When a server slide is pushed home, this part takes the blow and then keeps the slide shut against a 15 N pull. It mounts on an upright steel tab 1.2 mm thick and 22 mm wide, whose top is 7.2 mm above the rail's back; the tab's foot slopes forward at 15° to the rail's floor, 1.2 mm above the back. The moving member's web, a 1.2 mm edge 26 mm wide lying 1.9 to 4.4 mm above the back, must land 6 mm in front of the tab. Above, a plate slides over with its underside 9 mm from the back; when home, its 4 mm hole is centred 2.8 mm in front of the tab. A push may reach 200 N. Dry indoor air, 10 to 40 °C; 100,000 are needed a year.

Cushioning and a snap hold can both come from one block of NBR, compression moulded.

The block is 26 mm wide, to match the web's edge, and puts 6 mm of rubber between that edge and the tab. Its underside rises from 1.2 to 3.2 mm above the rail's back, to clear the tab's sloping foot. A blind slot from below, 0.9 mm wide on the 1.2 mm tab, grips by 0.3 mm and needs no fastener; the mould forms it with a blade.

The top lies at 8.5 mm, 0.5 mm under the plate. From it a conical nub, 4.5 mm at the root and 2.5 mm at the tip, stands 1.2 mm high, so the plate must squeeze it by 0.7 mm before the hole arrives. At the plate's underside the nub is 3.7 mm across and enters the 4 mm hole freely. The holding force depends on the rubber's hardness and has to be tested.

The part in CadQuery (millimetres):

```python
"""Buffer.

x runs back, with the tab's front face at 550.8; y is the height above the rail's back; z runs across from the tab's middle.
"""

from math import cos, radians
import cadquery as cq

SHEET = 1.2
OUTER_REAR = 552
MIDDLE_REAR = 544.8
END_RELIEF = 1.5
END_TAB = 22
END_SLOPE = 15
END_RAMP = 3
OUTER_END = OUTER_REAR - 2 * SHEET - END_RAMP * cos(radians(END_SLOPE)) - END_RELIEF
OUTER_END_LEGS = [END_RELIEF, (END_SLOPE, SHEET), END_RAMP, (90 - END_SLOPE, SHEET), 4]  # the rail's bent end, from its floor to the tab's top: lengths, and (angle, inside radius)
BUFFER_REAR, BUFFER_WIDTH = 553, 26
BUFFER_FOOT = 3.2
BUFFER_TOP = 8.5
BUFFER_GRIP = 0.3
NUB_X = 548
NUB = 4.5
NUB_TIP = 2.5
NUB_HEIGHT = 1.2
BUFFER_OUTLINE = [(MIDDLE_REAR, SHEET), (OUTER_END + END_RELIEF, SHEET), (OUTER_REAR - SHEET, BUFFER_FOOT),
                  (BUFFER_REAR, BUFFER_FOOT), (BUFFER_REAR, BUFFER_TOP), (MIDDLE_REAR, BUFFER_TOP)]
INBOARD = (0, 1, 0)

slot = (
    cq.Workplane("XY", origin=(OUTER_REAR - SHEET / 2, BUFFER_FOOT, 0))
    .box(SHEET - BUFFER_GRIP, 2 * OUTER_END_LEGS[-1], END_TAB)
)
nub = cq.Solid.makeCone(NUB / 2, NUB_TIP / 2, NUB_HEIGHT,
                        pnt=cq.Vector(NUB_X, BUFFER_TOP, 0), dir=cq.Vector(*INBOARD))

buffer = (
    cq.Workplane("XY")
    .polyline(BUFFER_OUTLINE).close()
    .extrude(BUFFER_WIDTH / 2, both=True)
    .faces(">Y").edges("|Z").fillet(0.5)
    .cut(slot)
    .union(cq.Workplane(obj=nub))
)

result = buffer
```
